- Carries two position switches, a board and a plug on a welding clamp, and closes the slot they look through.
- Datum: x = 0 at the arm's pivot, y = 0 on the piston rod, z = 0 in the slot's middle.
- Slot: 12 mm wide, x = -5 to 81, with a 2.5 mm notch beyond its front end at y = 28.65.
- From x = 24.5 to 64 a fixture may lie on y = 30; in front of that the housing stands at y = 33. Beyond, the housing's face is at y = 35, with M4 threads at x = 93, z = 15 and -4.
- A 6 mm steel flag passes with its tip at y = 15, between x = 6.5 and 75. It stands 31 mm behind the rod's pin, toward +x. A 30 mm link joins that pin to the arm's 24 mm crank, which turns about y = -30 and points to -x when closed.
- Switches, 10 x 8 x 7 mm with an M3 screw, must sit 1 mm from it. One is moved for each opening from 5 to 135°.
- Hood 20 x 27 mm, centred at x = 77, z = 8.5; board 16 x 23 mm inside it, screwed down at x = 72 and 82, z = 9; elbow plug with M3 screws at x = 75 and 85, z = -13.1.
- Spatter; 1,500 a year, tooling repaid in two years.

One moulding can be strip, switch holder and connector base together. Milled, its thin web and posts would take long on every piece, so I expect the mould to pay. PBT with 30% glass is stiff enough to hold a 1 mm gap, also when warm.

The strip lies at y = 29.8, 0.2 mm below the fixture's plane. Its tip reaches 1.8 mm into the notch, so the far end cannot lift and open the gap. Two M4 screws hold the other end.

A 2.2 mm web hangs into the slot. Its own 3.2 mm slot lets the switches slide, a ledge above keeps them from turning, and marks every 15° show where the open switch goes. The web's edge at y = 15.5 clears the flag by 0.5 mm.

The flange is 3 mm thick and has a window for the leads, a tongue for the hood and two posts for the board. A guard in front, 9 mm high and 20 mm wide, shields only part of the hood, 18.5 mm high and 27 mm wide, from spatter. It must be made as high and as wide as the hood. The mould pulls along y, and a slide forms the web's slot.

The part in build123d (millimetres):

```python
"""Cassette rail. Flange, the strip that closes the rear slot, and the web that carries the switches."""

from math import acos, copysign, cos, dist, radians, sin, sqrt, tan
from build123d import *

SHAFT_Y = -30
CRANK, LINK = 24, 30        # centre distances
MOST_OPENING = 135
LEAD_IN = 0.3


def crank_pin_at(opening):
    return -CRANK * cos(radians(opening)), SHAFT_Y + CRANK * sin(radians(opening))


def roller_pin_x(opening):
    x, y = crank_pin_at(opening)
    return x + sqrt(LINK**2 - y**2)


PAD_X1 = 64
PAD_Y = 30
BLOCK_REAR = 35
SLOT_X0, SLOT_X1, SLOT_Z = -5, 81, 6
FLAG_X = 31
FLANGE_X1, FLANGE_Y, FLANGE_W = 98, 38, 44
RAIL_TOP, RAIL_T, RAIL_PLAY = PAD_Y - 0.2, 2.3, 0.15
RAIL_HOOK = 2                                                       # the strip's tip slides into a notch, which sets the sensors' gap
RISER = [(PAD_X1 + 0.2, RAIL_TOP), (PAD_X1 + 0.7, FLANGE_Y)]
WEB_Z, WEB_T, WEB_Y, WEB_DRAFT = -3, 2.2, 15.5, 0.6
SWITCH_L = 10
SWITCH_H = 8
SWITCH_Y = 20
WEB_SLOT_W = 3.2
TICK_STEP, TICK_DEPTH = 15, 0.5                                     # degrees of opening between the marks for the open switch
LEDGE_Y, LEDGE_W = SWITCH_Y + SWITCH_H / 2 + RAIL_PLAY, 0.7         # keeps the switches from turning
GUARD_X, GUARD_T, GUARD_H, GUARD_L = 65.9, 1.8, 9, 20
WINDOW = (74.7, 1.9, 8, 5)                                          # x, z, length, width of the lead way
CASSETTE_SCREWS, M4_CLEAR = [(93, 15), (93, -4)], 4.5
HOOD_X, HOOD_Z, HOOD_L, HOOD_W, HOOD_H, HOOD_WALL, DRAFT = 77, 8.5, 20, 27, 18.5, 1.5, 1
BOARD_H = 13
BOARD_HOLES = [(5, -0.5), (-5, -0.5)]
POST_D, POST_HOLE_D, POST_HOLE_DEPTH = 4.6, 1.75, 6.5
CUBE_W = 16
CUBE_Z = HOOD_Z - HOOD_W / 2 - 0.1 - CUBE_W / 2
CUBE_SCREWS_X, M3_CLEAR, M3_SINK = [75, 85], 3.4, 6.9


def rounded(corners):
    """A closed outline from corners (x, y) or (x, y, fillet): nodes (x, y, r), each reached by a line (r = 0) or an arc (r > 0 turns left)."""
    nodes = []
    for k, corner in enumerate(corners):
        here, r = Vector(corner[:2]), corner[2] if len(corner) > 2 else 0
        back, on = ((Vector(corners[i % len(corners)][:2]) - here).normalized() for i in (k - 1, k + 1))
        reach = r / tan(acos(back.dot(on)) / 2) if r else 0
        for point, radius in ((here + back * reach, 0), (here + on * reach, copysign(r, on.cross(back).Z))):
            if not nodes or dist(nodes[-1][:2], (point.X, point.Y)) > 1e-6:
                nodes.append((point.X, point.Y, radius))
    return nodes


def outline(corners, plane=Plane.XY):
    """The face inside such an outline."""
    nodes = rounded(corners)
    with BuildLine(mode=Mode.PRIVATE) as rim:
        for a, (x, y, r) in zip(nodes[-1:] + nodes, nodes):
            RadiusArc(a[:2], (x, y), -r) if r else Line(a[:2], (x, y))
    return plane * Face(Wire(rim.edges()))


def oblong(x0, y0, x1, y1, r=0):
    return [(x0, y0, r), (x1, y0, r), (x1, y1, r), (x0, y1, r)]


def bore(places, way, d, depth, point=False, lead_in=0):
    """Cuts holes from their mouths along way, with a flat floor or a 118 degree drill point."""
    r = d / 2
    mouth = [(r + lead_in, 0), (r, lead_in)] if lead_in else [(r, 0)]
    half = [(0, 0), *mouth, (r, depth), (0, depth + (r / tan(radians(59)) if point else 0))]
    for place in places:
        revolve(Plane(place, z_dir=way) * outline(half, Plane.XZ), Axis(place, way), mode=Mode.SUBTRACT)


HOOD_PLANE = Plane((HOOD_X, FLANGE_Y, HOOD_Z), x_dir=(1, 0, 0), z_dir=(0, 1, 0))


def web_slot():
    """The switches' screws slide in it."""
    r = WEB_SLOT_W / 2
    first, last = SLOT_X0 + SWITCH_L / 2 + 0.5, SLOT_X1 - RAIL_HOOK - SWITCH_L / 2 - 0.5
    return oblong(first - r, SWITCH_Y - r, last + r, SWITCH_Y + r, r - 0.1)


x0, x1, riser_x1 = SLOT_X0 + RAIL_PLAY, SLOT_X1 - RAIL_HOOK - RAIL_PLAY, RISER[0][0] + RAIL_T
tip, strip_y, ramp = x0 - RAIL_HOOK, RAIL_TOP - RAIL_T, 2 * LEAD_IN
under = Plane((0, BLOCK_REAR, 0), x_dir=(1, 0, 0), z_dir=(0, -1, 0))
with BuildPart() as rail:
    # Strip and riser
    strip = [(tip, strip_y + ramp), (tip + ramp, strip_y), (riser_x1, strip_y), (riser_x1 + 0.5, BLOCK_REAR), (tip, BLOCK_REAR)]
    extrude(outline(strip), SLOT_Z, both=True)
    extrude(outline(oblong(tip, RAIL_PLAY - SLOT_Z, x1, SLOT_Z - RAIL_PLAY), under), BLOCK_REAR - WEB_Y, taper=WEB_DRAFT, mode=Mode.INTERSECT)
    # Web
    extrude(outline(oblong(x0, WEB_Z - WEB_T / 2, x1, WEB_Z + WEB_T / 2), under), BLOCK_REAR - WEB_Y, taper=WEB_DRAFT)
    extrude(outline(oblong(x0 + 1, WEB_Z, x1 - 1, WEB_Z + WEB_T / 2 + LEDGE_W), under), BLOCK_REAR - LEDGE_Y, taper=WEB_DRAFT)
    extrude(outline(web_slot()), SLOT_Z, both=True, mode=Mode.SUBTRACT)
    for opening in range(TICK_STEP, MOST_OPENING + 1, TICK_STEP):
        x = roller_pin_x(opening) + FLAG_X
        tick = [(x - TICK_DEPTH, WEB_Y), (x + TICK_DEPTH, WEB_Y), (x, WEB_Y + TICK_DEPTH)]
        extrude(outline(tick), SLOT_Z, both=True, mode=Mode.SUBTRACT)
    # Flange
    extrude(outline(oblong(PAD_X1 - 2, -FLANGE_W / 2, FLANGE_X1, FLANGE_W / 2, 1), under), BLOCK_REAR - FLANGE_Y)
    extrude(outline([(tip - 1, RAIL_TOP), *RISER, (tip - 1, FLANGE_Y)]), FLANGE_W, both=True, mode=Mode.SUBTRACT)
    with BuildSketch(under):
        with Locations(*CASSETTE_SCREWS):
            Circle(M4_CLEAR / 2)
    extrude(amount=BLOCK_REAR - FLANGE_Y, mode=Mode.SUBTRACT)
    bore([(x, BLOCK_REAR, CUBE_Z) for x in CUBE_SCREWS_X], (0, 1, 0), M3_CLEAR, FLANGE_Y - BLOCK_REAR, lead_in=(M3_SINK - M3_CLEAR) / 2)
    # Spatter guard in front of the hood
    with BuildSketch(HOOD_PLANE):
        with Locations((GUARD_X - HOOD_X, (GUARD_L - HOOD_W) / 2 + 0.5)):
            Rectangle(GUARD_T, GUARD_L)
    extrude(amount=GUARD_H, taper=DRAFT)
    # Tongue that locates the hood, and the board's posts
    with BuildSketch(HOOD_PLANE):
        RectangleRounded(HOOD_L - 2 * HOOD_WALL - 0.2, HOOD_W - 2 * HOOD_WALL - 0.2, 0.9)
    extrude(amount=1)
    with BuildSketch(under):
        with Locations(WINDOW[:2]):
            RectangleRounded(*WINDOW[2:], 1.5)
    extrude(amount=-HOOD_H, mode=Mode.SUBTRACT)
    with BuildSketch(HOOD_PLANE):
        with Locations(*BOARD_HOLES):
            Circle(POST_D / 2)
    extrude(amount=BOARD_H, taper=WEB_DRAFT)
    with BuildSketch(HOOD_PLANE.offset(BOARD_H)):
        with Locations(*BOARD_HOLES):
            Circle(POST_HOLE_D / 2)
    extrude(amount=-POST_HOLE_DEPTH, mode=Mode.SUBTRACT)

result = rail.part
```
